Two of these long members, lying on concrete, edge a 5,000 mm long plinth that carries a work-turning station. A 12 mm steel top plate lies on them 260 mm above the floor. From the end where a second plinth butts on, six cross members 260 mm high and 100 mm wide meet the inner side at 50, 480, 820, 2,675, 4,530 and 4,870 mm, and anchor feet meet the outer side at 650 and 4,700 mm. Station and work weigh up to 3.3 t, and up to half of one member's share may come down near one foot. Eighty are needed each year, indoors.

Each member takes about 16 kN, half of it near one foot. It rests on the floor all along, so the load only presses its walls together and hardly bends it.

Hollow section, 260 × 100 × 5 mm, stands on edge and gives the full height in one piece. Over a 200 mm length, its two upright walls carry 8 kN at 8,000 / (2 × 5 × 200) = 4 MPa. The 100 mm width gives the top plate a broad seat and keeps the tube from tipping while the frame is welded.

Cross members and feet are welded to the flat of the upright walls, so the tube needs no holes or notches. That flat is 240 mm high. Above and below it the tube's corners are rounded to 10 mm, so the cross members' top and bottom walls face a gap of up to 10 mm there and stay unwelded. It is sawn square to 5,000 mm from S235 section. Only the free end has its edges broken, because the other butts against the next plinth. Paint follows once the frame is welded.

The part in OpenSCAD (millimetres):

```openscad
// Plinth side. z runs along it from the end that butts on the next plinth; x points up, from half its height.

$fn = 96;
eps = 0.01;

EDGE_BREAK = 0.5;
PLINTH = [1750, 5000];
PLINTH_TUBE = [260, 100, 5];

// Hull of the children, set at the centres of the corner radii
module box_section(width, height, wall) {
    hull()
        for (x = [-1, 1], y = [-1, 1])
            translate([x * (width / 2 - 2 * wall), y * (height / 2 - 2 * wall), 0])
                children();
}

// Box tube with the outer and inner edges broken at its +Z end
module box_tube(width, height, wall, length) {
    difference() {
        box_section(width, height, wall) {
            cylinder(r = 2 * wall, h = length - EDGE_BREAK);
            translate([0, 0, length - EDGE_BREAK])
                cylinder(r1 = 2 * wall, r2 = 2 * wall - EDGE_BREAK, h = EDGE_BREAK);
        }
        translate([0, 0, -eps])
            box_section(width, height, wall)
                cylinder(r = wall, h = length + 2 * eps);
        translate([0, 0, length - EDGE_BREAK])
            box_section(width, height, wall)
                cylinder(r1 = wall, r2 = wall + EDGE_BREAK + eps, h = EDGE_BREAK + eps);
    }
}

box_tube(PLINTH_TUBE[0], PLINTH_TUBE[1], PLINTH_TUBE[2], PLINTH[1]);
```
